Design the spring barrel of a small metronome movement. It holds the mainspring and drives the escape wheel's pinion. Positions are rightward from the left plate's inner face.

- Shaft: 3.44 mm journal from 4.75 to a collar at 13.8; the barrel turns freely on it.
- Spring: strip 0.05 × 2.2 mm, 1,385 long, lying from 2.55 to 4.75, with an outer hook 0.7 mm long. A fixed cover closes the left side at 2.4.
- Pinion: 9 teeth, module 0.4, 20°, shifted +0.35, teeth from 2.7 to 8.1, axis 14.4 mm away. We need 7:1.
- Escape wheel on the pinion's axis: 8 mm radius, from 8.1 to 9.1.
- Room round the shaft: 13.5 mm radius.

The spring gives up to 1 N mm. Wound further, it must slip at about 1.25 N mm without harm. Greased spring, indoor use, 60,000 a year.

Seven times nine gives 63 teeth, shifted -0.35 so that the centres stay at 14.4 mm. The gear is 3 mm wide and 12.9 in tip radius, inside the room allowed. Tooth load is only 1.25 / 12.6 = 0.1 N, so acetal is ample and runs well on steel.

The spring's room is hollowed out of the gear itself, 10.3 mm in radius and 2.1 deep, behind a 0.9 mm web. That keeps the barrel thin and clear of the escape wheel.

Four notches in the wall reach 11.3 mm. The spring's hook sits in one; overwound, it is drawn out and drops into the next, which limits the torque without another part.

A 5.6 mm hub runs on past the escape wheel to 0.15 mm from the collar. Its bearing is 8.75 mm long on a 3.5 mm bore, which keeps the wide gear from tilting. The bore is reamed after moulding, with the teeth as the reference.

The part in FreeCAD (millimetres):

```python
"""Barrel. Houses the mainspring and drives the pinion. Over-wound, the spring's outer hook is drawn out of its notch
and drops into the next, so the key can't overload the teeth.
Z runs rightward along the shaft, and its zero is 8.6 mm right of the left plate's inner face."""

from math import acos, atan2, cos, degrees, pi, radians, sin, sqrt, tan
import FreeCAD as App
import Part
from FreeCAD import Vector


def polar(r, angle):
    return Vector(r * cos(radians(angle)), r * sin(radians(angle)), 0)


CASE_DRAFT = 0.6
LEAN = 3
PIVOT_Y = -2.4
PIVOT_Z = 36.5
ARBOR_Y = 25
ARBOR_Z = 23
COLLAR_D = 5
COLLAR_X = 5.2
JOURNAL_D = 3.5
GAP = 0.15
MODULE, GEAR_TEETH, PINION_TEETH, SHIFT, BACKLASH = 0.4, 63, 9, 0.35, 0.08
BARREL_X = -2.8
GEAR_W = 3
WEB = 0.9
ROOM_R = 10.3
NOTCH_R = 11.3
NOTCHES = 4
STRIP_T = 0.05
HOOK_R = 0.3
ESCAPE_DROP = 10.3
PENDULUM = App.Placement(Vector(0, PIVOT_Y, PIVOT_Z), App.Rotation(Vector(1, 0, 0), 90 - LEAN))
CENTRES = MODULE * (GEAR_TEETH + PINION_TEETH) / 2
ARBOR = PENDULUM.inverse().multVec(Vector(0, ARBOR_Y, ARBOR_Z))
ESCAPE_ALONG = ARBOR.z + sqrt(CENTRES**2 - (ARBOR.y + ESCAPE_DROP) ** 2)
ESCAPE = PENDULUM.multVec(Vector(0, -ESCAPE_DROP, ESCAPE_ALONG))
MESH = degrees(atan2(ESCAPE.z - ARBOR_Z, ESCAPE.y - ARBOR_Y))


def gear(teeth, shift, phase):
    """Involute teeth of 20 degrees, one of them pointing along phase."""
    pitch, alpha = MODULE * teeth / 2, radians(20)
    base, root, tip = pitch * cos(alpha), pitch + MODULE * (shift - 1.25), pitch + MODULE * (shift + 1)
    thick = MODULE * (pi / 2 + 2 * shift * tan(alpha)) - BACKLASH
    flank = [
        (r, degrees(thick / 2 / pitch + tan(alpha) - alpha - tan(acos(base / r)) + acos(base / r)))
        for r in (root, (root + tip) / 2, tip)
    ]
    flanks = []
    for k in range(teeth):
        a = phase + 360 * k / teeth
        flanks.append([[polar(r, a + s * half) for r, half in flank] for s in (-1, 1)])
    edges = []
    for k, (up, down) in enumerate(flanks):
        following = flanks[(k + 1) % teeth][0]
        edges += [
            Part.Arc(*up).toShape(),
            Part.LineSegment(up[2], down[2]).toShape(),
            Part.Arc(down[2], down[1], down[0]).toShape(),
            Part.LineSegment(down[0], following[0]).toShape(),
        ]
    return Part.Face(Part.Wire(edges))


hook = HOOK_R - STRIP_T / 2
axis = Vector(0, 0, 1)
room_z = BARREL_X - WEB - GEAR_W

# Turned so that the cylinder's seam falls inside a notch
room = Part.makeCylinder(ROOM_R, GEAR_W, Vector(0, 0, room_z)).rotated(Vector(), axis, 10)
outline = [(ROOM_R - 1, -0.6), (ROOM_R + 0.3, hook), (NOTCH_R, hook), (NOTCH_R, hook + 1.2), (ROOM_R - 1.5, hook + 4)]
notch = Part.Face(Part.makePolygon([Vector(x, y, room_z) for x, y in outline + outline[:1]])).extrude(
    Vector(0, 0, GEAR_W)
)
room = room.multiFuse([notch.rotated(Vector(), axis, 360 * n / NOTCHES) for n in range(NOTCHES)]).removeSplitter()

collar_h = COLLAR_X - GAP - BARREL_X
collar_r = (COLLAR_D + 0.6) / 2
collar = Part.makeCone(collar_r, collar_r - collar_h * tan(radians(CASE_DRAFT)), collar_h, Vector(0, 0, BARREL_X))

bore = Part.makeCylinder(JOURNAL_D / 2, GEAR_W + COLLAR_X - BARREL_X, Vector(0, 0, BARREL_X - GEAR_W))

barrel = (
    gear(GEAR_TEETH, -SHIFT, MESH)
    .translated(Vector(0, 0, BARREL_X - GEAR_W))
    .extrude(Vector(0, 0, GEAR_W))
    .fuse(collar)
    .cut(room)
    .cut(bore)
    .removeSplitter()
)

result = barrel
Part.show(result)
```
